An oven door needs a rear panel that closes its 571 × 510 mm shell and carries a floating 5.7 kg glass pane, indoors, near solvent vapour. From the door's centre, seen from the front, the shell has pilot holes for 4.2 mm screws at x ±275.5, y 0 and ±200 mm, in returns along its sides only; a window frame, 417 × 344 mm inside with 20 mm corners, stands on the panel's front; and four 8 mm shoulder screws at x ±228.7, y ±193.7 mm guide the glass, each in a nut with an 8 mm pilot and inside a spring that pushes on the panel with 28 N. A 9.9 mm latch spindle turns and slides through at x −254.5, y −3.5 mm, inside a spring of 12 mm bore that rests on the panel, and a cable elbow snaps into a 20 mm hole at x 194.5, y −238.5 mm; 1,000 a year.

Nothing that this panel meets asks for a bend, so it stays flat. I cut it by laser from 1.2 mm DC01 steel, which places glass, latch and window in one setting, and powder coat it.

It is 568.6 × 510 mm. The full height covers the edges of the shell's top and bottom, which have no returns. At each side it stops 1.2 mm short of the shell's outline.

The holes for the shoulder screws are 8.3 mm, so each nut's pilot centres itself within 0.15 mm and the four guides stay true to each other. 

The spindle's hole is 11 mm. That clears the 9.9 mm spindle by 0.55 mm all round, yet is smaller than the spring's 12 mm bore, so the spring rests on steel.

The window opening matches the inside of its frame, 417 × 344 mm, so no edge stands into the view. The liner screws get 4.8 mm holes.

The part in CadQuery (millimetres):

```python
"""Door liner."""

import math

import cadquery as cq

HEIGHT = 511
FOOT_H = 30
T = 1.2
CX, CZ = 425.5, FOOT_H + HEIGHT / 2  # middle of door and chamber
CLEAR = 4.8
DOOR_W, DOOR_H = 571, 510
WINDOW_W, WINDOW_H, WINDOW_R, REVEAL = 411, 338, 17, 3
PANE_W = 463
PANE_H = 393
PANE_CORNER = 24
CLIP_STUD = 13
SHOULDER_D = 8
LATCH_X, LATCH_Z = 171, 282
ELBOW_HOLE = 20

STUD_X = (PANE_W - PANE_CORNER) / 2 + CLIP_STUD / math.sqrt(2)
STUD_Y = (PANE_H - PANE_CORNER) / 2 + CLIP_STUD / math.sqrt(2)
PANE_STUDS_AT = [(sx * STUD_X, sy * STUD_Y) for sx, sy in ((1, 1), (-1, 1), (-1, -1), (1, -1))]
SLEEVE_AT = (LATCH_X - CX, LATCH_Z - CZ)
ELBOW_AT = (620 - CX, 47 - CZ)
LINER_SCREWS = [(s * (DOOR_W / 2 - 10), z) for s in (-1, 1) for z in (-200, 0, 200)]


def plate(w, h, t, r):
    return cq.Workplane("XY").box(w, h, t, centered=(True, True, False)).edges("|Z").fillet(r)


result = plate(DOOR_W - 2 * T, DOOR_H, T, 2).cut(
    plate(WINDOW_W + 2 * REVEAL, WINDOW_H + 2 * REVEAL, T, WINDOW_R + REVEAL)
)
for places, d in ((LINER_SCREWS, CLEAR), (PANE_STUDS_AT, SHOULDER_D + 0.3), ([ELBOW_AT], ELBOW_HOLE), ([SLEEVE_AT], 11)):
    result = result.cut(cq.Workplane("XY").pushPoints(places).circle(d / 2).extrude(T))
```
